Air at up to 8 bar drives this piece 9 mm up and down in a greased, hard-anodised 35 mm cylinder of a gripper, about 600 being needed a year. Heights count from the cylinder floor, its lower stop: the upper stop is the flat bottom of a 28 mm recess in the cover, at 22 mm, and the cover's rim around that recess comes down to 16.7 mm. It carries a 9.91 mm steel rod whose end stands at 2 mm in the lower position, held by an M6 x 12 cap screw with a 10 mm head over a sealing washer 1 mm thick; a bought quad ring of 2.62 mm section seals the bore, and air must reach both faces at once from either stop.

The stops and the stroke fix the height: 22 − 9 = 13 mm. A full cylinder of that height would strike the cover's rim, so I use a 6 mm disc with a 16 mm hub that enters the recess. A boss 0.5 mm high meets the floor. At either stop, air surrounds the hub or boss and acts on the disc at once.

Turning 7075 bar does it all, with rim, seal groove and rod seat cut in one chucking so that they run true.

The rim is 34.9 mm. The groove, 30.5 mm across and 3.2 mm wide, squeezes the ring 14%.

The rod sits 2 mm deep, and 2.5 mm of metal remains under the washer. Lifting with 707 N at 8 bar shears it at 707/(π × 10 × 2.5) = 9 MPa. The screw head lies in an 11 mm bore, 1.5 mm below the hub's end, so it never meets the cover.

The model, in CadQuery:

```python
"""Piston."""

import math
import cadquery as cq

CLEAR = {3: 3.4, 4: 4.5, 5: 5.5, 6: 6.6}
EDGE = 0.3
SEAT_Z = 50
STROKE = 9
FLOOR_Z = 29
ROD_D = 10
LEAD_ANGLE = 30
LEAD_L = EDGE / math.tan(math.radians(LEAD_ANGLE))
PISTON_GROOVE_D = 30.5
PISTON_GROOVE_W = 3.2
DISH_Z = 1
PISTON_D, PISTON_T, BOSS_H, HUB_D, HUB_ROOT = 34.9, 6, 0.5, 16, 1
ROD_SEAT, HEAD_SEAT_Z, HEAD_BORE_D = 2, 4.5, 11
PISTON_Z = FLOOR_Z + STROKE
PISTON_H = SEAT_Z + DISH_Z - PISTON_Z
PISTON_SEAL_Z = BOSS_H + PISTON_T / 2

r, hub, top = PISTON_D / 2, HUB_D / 2, BOSS_H + PISTON_T

groove = (
    cq.Workplane("XY", origin=(0, 0, PISTON_SEAL_Z - PISTON_GROOVE_W / 2))
    .circle(r + 1)
    .circle(PISTON_GROOVE_D / 2)
    .extrude(PISTON_GROOVE_W)
)

piston = (
    cq.Workplane("XZ")
    .polyline([
        (0, 0), (hub - BOSS_H, 0), (hub, BOSS_H), (r - EDGE, BOSS_H), (r, BOSS_H + LEAD_L), (r, top - LEAD_L), (r - EDGE, top),
        (hub + HUB_ROOT, top), (hub, top + HUB_ROOT), (hub, PISTON_H - EDGE), (hub - EDGE, PISTON_H), (0, PISTON_H),
    ])
    .close()
    .revolve(360, (0, 0), (0, 1))
    .cut(groove)
    .faces(">Z").workplane()
    .cboreHole(CLEAR[6], HEAD_BORE_D, PISTON_H - HEAD_SEAT_Z)
    .faces("<Z").workplane()
    .hole(ROD_D, ROD_SEAT)
    .faces(">Z").edges(cq.selectors.RadiusNthSelector(0)).chamfer(EDGE)
    .faces("<Z").edges(cq.selectors.RadiusNthSelector(0)).chamfer(EDGE)
)

result = piston
```
